I need the tube that carries a quadcopter's motor. Take its inner end as datum. A socket with a 25.2 mm bore holds the first 27 mm, and a level M4 bolt crosses it at 17.5 mm. A guard 22.6 mm across sits inside the tube there. The motor mount, also bored 25.2 mm, grips the last 36 mm and seats the tube's end at 210 mm. A key in it, 3.8 mm wide and 4.5 mm long, stands in line with the bolt and sets the motor's angle.

The motor pulls up with 29.4 N at 245 mm. Two power leads at 25.2 V run inside and may chafe, and that must not make the arm live. Our workshop should be able to cut a spare by hand. It works outdoors and sits in vans at 60 °C. Yearly need: 400.

The socket, mount and guard leave a 25 mm tube with a 1 mm wall, so the real choice is the material. Phenolic laminate insulates, which settles the chafed lead, and it cuts with a hand saw and drill.

At the socket's mouth the moment is 29.4 x 218 mm = 6.4 N m. With a second moment of area of 5,438 mm⁴ that is 15 MPa, against roughly 80 MPa for such tube. The price is stiffness: at 8 GPa the motor rises about 2.2 mm. Carbon would bend a fraction of that, but it conducts.

The tube is sawn to 210 mm from stock. A 4.3 mm hole crosses it 17.5 mm from the inner end. The bolt is level, so its holes lie near the neutral axis of the upward bending. The outer end has a notch 4 mm wide and 5 mm deep for the key, with a round bottom so that no crack starts in a corner.

The model, in CadQuery:

```python
"""Arm tube."""

import cadquery as cq

M4_CLEAR = 4.3
CROSS_AT = 19.5
TUBE_D, TUBE_WALL, TUBE_LEN, TUBE_START = 25, 1, 210, 2
NOTCH_W = 4
NOTCH_DEPTH = 5
d = TUBE_D
wall = TUBE_WALL
length = TUBE_LEN
hole = M4_CLEAR
at = CROSS_AT - TUBE_START

# Stands on its inner end; the bolt's hole runs along x, and the notch for the mount's key is in the +x wall at the far end
piece = cq.Workplane("XY").circle(d / 2).circle(d / 2 - wall).extrude(length)
if hole:
    bolt = cq.Workplane("YZ").center(0, at).circle(hole / 2).extrude(d, both=True)
    notch = cq.Workplane("YZ").center(0, length).slot2D(2 * NOTCH_DEPTH, NOTCH_W, 90).extrude(d)
    piece = piece.cut(bolt).cut(notch)

result = piece
```
